We balance a servomotor's rotor by drilling metal away at both ends, and need a ring at each end for that: 4,000 a year.

Both sit on the shaft's 42.04 mm seat, against the ends of the magnet core. At the front there is exactly 5 mm between the core and a 45 mm shaft collar. At the rear the seat runs on 7 mm past the core. The core's magnets lie between 67 and 73.8 mm diameter, and the ring must not short-circuit them. The whole rotor later passes through a 76 mm stator bore.

The rings must stay put at 3,000 rpm with the rotor 80 K warmer than the room. One part should serve both ends.

Steel next to the magnets' ends would lead their flux round, so the ring is brass. C360 turns and drills easily. I start from tube, which saves boring out a solid bar, then part off and face.

The thickness is 5 mm, set by the room at the front, and it also fits the rear seat. The outside is 73 mm: a large radius for the drilling, yet just inside the magnets' 73.8 mm and 1.5 mm clear of the stator bore as the rotor goes in.

The bore is 41.95 mm, a press of 0.09 mm on the seat. Brass grows more than steel, by about 9 millionths per kelvin, so 80 K takes 0.03 mm of that and 0.06 mm stays.

One face has 0.6 mm chamfers, inside and outside. The inner one leads the ring onto the shaft.

The model, in OpenSCAD:

```openscad
// Balancing disc.

$fn = 192;

LEAD_IN = 0.6;
CORE_D = 42;
CORE_FIT = 0.04;
DISC_D = 73;
DISC_T = 5;
DISC_FIT = 0.09;  // the brass loses 0.03 of its fit when hot
DISC_BORE = CORE_D + CORE_FIT - DISC_FIT;

module disc() {
    rotate_extrude()
        polygon([
            [DISC_BORE / 2 + LEAD_IN, 0],
            [DISC_D / 2 - LEAD_IN, 0],
            [DISC_D / 2, LEAD_IN],
            [DISC_D / 2, DISC_T],
            [DISC_BORE / 2, DISC_T],
            [DISC_BORE / 2, LEAD_IN]
        ]);
}

disc();
```
